A folding rotor arm is held open by a spring-loaded pin that a hand can pull. Distances are in mm outward from the inner face of the fixed lug.

- The lug's hole is 8.0 across, from 0 to 11.
- The arm's aluminium knuckle begins at −1 and has an 8.1 hole, 9 deep. The pin enters it by 8.
- A gland screwed into the lug has an 8.2 bore from 16 to 32, then a 4.2 hole to 35.
- A spring, 5.8 inside and 7.2 outside, pushes from the gland's floor at 32 and is 18 long when shut.
- A knob with an M4 thread, 8 deep, rests on the gland at 35.
- Pulled by 9, the pin must be flush with the lug and stop there.
- As the arm rises, a ramp on the knuckle slides over the tip.
- In a 6 g landing the knuckle loads the pin sideways with 1.8 kN.
- Outdoors, wet; 400 a year.

The side load decides the material. From the lug's face to the middle of the bite is 5 mm, so 1.8 kN bends the pin with 9 N m, or about 180 MPa on 7.95 mm. Hardened 420 steel carries that easily, resists rust, and keeps its tip under the ramp.

The pin is turned, hardened to 48 HRC, and its head is ground to 7.95 for a play of 0.05 in the lug.

The head is 23 long. It reaches from the full bite at −9 to 14, where its shoulder takes the spring. A 5.4 step runs on inside the coil to 23. After 9 mm of pull it meets the gland's floor at 32 and stops the tip flush with the lug.

The 4 mm stem passes the gland and ends in 8 mm of M4 for the knob. The tip has a 1 mm chamfer, to find the hole.

CAD program (CadQuery, mm):

```python
"""Latch pin. Its tip is on z = 0, which lies at -9 from the lug's inner face when the pin is home; z points outward, to the knob."""

import cadquery as cq

LEAD_IN = 0.5
LATCH_D = 8
LATCH_HEAD = 23
LATCH_STEM = 4
LATCH_SHOULDER = (5.4, 32)
LATCH_LENGTH = 52


def turned(profile):
    """The half section through (diameter, z), ready to revolve about z."""
    return cq.Workplane("XZ").polyline([(d / 2, z) for d, z in profile]).close()


PLUNGER_D = LATCH_D - 0.05
PLUNGER_OUTSIDE = [(LATCH_STEM - 1, LATCH_LENGTH), (LATCH_STEM, LATCH_LENGTH - LEAD_IN), (LATCH_STEM, LATCH_SHOULDER[1]), LATCH_SHOULDER, (LATCH_SHOULDER[0], LATCH_HEAD),
                   (PLUNGER_D, LATCH_HEAD), (PLUNGER_D, 1), (LATCH_D - 2, 0)]

pin = turned([(0, LATCH_LENGTH), *PLUNGER_OUTSIDE, (0, 0)]).revolve(360, (0, 0, 0), (0, 1, 0))

result = pin
```
